A leg bracket on a field robot is an upright box, open towards the robot's middle. You design its front part, 24 a year. The rear part is finished: a rear wall, and a 4 mm outer side wall that runs 60 mm forward from the rear wall's back face.

Datum: that back face, the bracket's lower edge, and the side wall's outer face. Join the side wall at its front edge, over the lowest 150 mm.

The leg has two cross bars, whose front ends lie on a plane that leans 10° forward. It is 78 mm ahead at the lower edge. An M8 screw holds each bar, 32 and 308 mm up and 30 mm inward.

A 12 mm plate lies on top, 390 mm up. Bolts lift it to the frame behind the rear wall and, 176 mm ahead, at 30 and 154 mm inward.

At peak drive the lower bar pushes fore and aft with 1.4 kN and the upper one back with 1.0 kN, shared with the rear wall. The bracket is in view and gets muddy.

The bracket is too deep a U for a brake to close in one piece, so this half is an L: the rest of the side wall and a leaning front wing, joined by one 90° bend. I use 4 mm 5052-H32 with a 6 mm inside radius, laser cut, then welded to the rear half and the top plate.

The bend itself leans 10°, so the wing lies flat on the bars' slanted ends. Two of its three 9 mm holes take their M8 screws; the third is a spare.

The wing is an open triangle. It is 52 mm wide at the foot, 188 at its knee and splits into two posts at the top. The posts stand in line with the plate's front bolts at 30 and 154 mm inward, so the leg's sideways load runs up in the sheet's own plane. These bolts are 27 mm ahead of the posts, and the plate spans that gap. A window and a notch remove the metal between.

I estimate up to 49 MPa at peak drive. Welded 5052 yields from about 65, so this is to be tested.

The model, in build123d:

```python
"""Left front wing. From the brief's datum, x runs forward, y up and z inward."""

import math
from collections import namedtuple
from functools import cache
from build123d import *

CLEAR = {3: 3.4, 4: 4.5, 5: 5.5, 6: 6.6, 8: 9, 10: 11}  # ISO 273 medium
BRACKET_T, BRACKET_R, BRACKET_H, BRACKET_DEPTH = 4, 6, 402, 82
BRACKET_SET = BRACKET_T + BRACKET_R
LEAN = 10  # of the front wing and of the bars' front ends
WING_FOOT, WING_KNEE, WING_TOP, FRONT_WING_LESS = 52, (222, 306), 204, 34
WING_STRIP, WING_BAR, WEB_SEAM, WEB_SEAM_H = 46, (290, 322), 60, 150
LEG_INSET = 30
INNER_TAB = 188
TAB_W = 32
TOP_PLATE_T = 12
BAR_HEIGHTS = (32, 308)
SPARE_HOLE_H = 204
SIN, COS, TAN = (f(math.radians(LEAN)) for f in (math.sin, math.cos, math.tan))
Flange = namedtuple("Flange", "start end angle face flanges", defaults=((),))  # it lies left of start to end, its face's x runs along that line
Blank = namedtuple("Blank", "t r face flanges", defaults=((),))


def outline(points, holes=(), corner=0):
    """A flat polygon with round holes (x, y, d)."""
    with BuildSketch() as sketch:
        with BuildLine():
            Polyline(*points, close=True)
        make_face()
        if corner:
            fillet(sketch.vertices(), corner)
        for x, y, d in holes:
            with Locations((x, y)):
                Circle(d / 2, mode=Mode.SUBTRACT)
    return sketch.sketch


def hinge_of(flange):
    (x0, y0), (x1, y1) = flange.start, flange.end
    return Pos(x0, y0) * Rot(0, 0, math.degrees(math.atan2(y1 - y0, x1 - x0)))


def bend_centre(blank, flange):
    return blank.t + blank.r if flange.angle > 0 else -blank.r


def leaf_of(blank, flange):
    """Where a flange's face lies on its parent once it is bent."""
    centre = bend_centre(blank, flange)
    return hinge_of(flange) * Pos(0, 0, centre) * Rot(flange.angle, 0, 0) * Pos(0, 0, -centre)


def fold(blank, leaf=None, place=Location()):
    """A sheet-metal base face, and each of its flanges behind a round bend."""
    leaf = leaf or blank
    extrude(place * leaf.face, blank.t, dir=Plane(place).z_dir)
    for flange in leaf.flanges:
        hinge = place * hinge_of(flange)
        length = math.dist(flange.start, flange.end)
        edge = Face(Wire.make_polygon([(0, 0, 0), (length, 0, 0), (length, 0, blank.t), (0, 0, blank.t)]))
        axis = Axis((0, 0, bend_centre(blank, flange)), (math.copysign(1, flange.angle), 0, 0))
        add(hinge * Solid.revolve(edge, abs(flange.angle), axis))
        fold(blank, flange, place * leaf_of(blank, flange))


WING_H = BRACKET_H - TOP_PLATE_T
FRONT_BEND_H = (WING_H - BRACKET_SET * SIN) / COS
FRONT_WING_H = FRONT_BEND_H + BRACKET_R * TAN  # past the bend its edge rises to the top plate again


def wing(height, bend, bolts, less=0):
    """An open triangle with two posts: x runs up the bend, y inward from it."""
    def at(inward, up):
        return up, inward - BRACKET_SET - less * (inward > 2 * WING_FOOT)
    window = outline([at(WING_STRIP, 87), at(WING_STRIP + 16, 87), at(INNER_TAB - 14, WING_BAR[0]), at(WING_STRIP, WING_BAR[0])], corner=6)
    notch = outline([at(WING_STRIP, WING_BAR[1]), at(INNER_TAB - 6, WING_BAR[1]), at(INNER_TAB - TAB_W / 2, height), at(INNER_TAB - TAB_W / 2, height + 20), at(WING_STRIP, height + 20)])
    holes = [(*at(LEG_INSET, up), CLEAR[8]) for up in (*bolts, SPARE_HOLE_H)] + [(*at(WING_KNEE[0] - 20, WING_KNEE[1]), 6)]
    with BuildSketch() as sketch:
        add(outline([at(BRACKET_SET, 0), at(WING_FOOT, 0), at(*WING_KNEE), at(WING_TOP, height), at(BRACKET_SET + BRACKET_R, height), at(BRACKET_SET, bend)], holes))
        add([window, notch], mode=Mode.SUBTRACT)
        fillet(sketch.vertices().filter_by(lambda v: abs(v.X - WING_BAR[1]) < 0.01), 5)
    return sketch.sketch


def blank_front_wing():
    """The rest of the side web and the leaning wing."""
    low = (BRACKET_DEPTH - BRACKET_SET * COS, BRACKET_SET * SIN)
    high = (low[0] + FRONT_BEND_H * SIN, WING_H)
    web = outline([(WEB_SEAM, 0), low, high, (high[0] - 26, WING_H), (WEB_SEAM + 10, WEB_SEAM_H), (WEB_SEAM, WEB_SEAM_H)])
    face = wing(FRONT_WING_H, FRONT_BEND_H, [(h - BRACKET_T * SIN) / COS for h in BAR_HEIGHTS], FRONT_WING_LESS)
    return Blank(BRACKET_T, BRACKET_R, web, [Flange(high, low, 90, Pos(FRONT_BEND_H, 0) * mirror(face, Plane.YZ, mode=Mode.PRIVATE))])


@cache
def make_left_front_wing():
    with BuildPart() as half:
        fold(blank_front_wing())
    return half.part


result = make_left_front_wing()
```
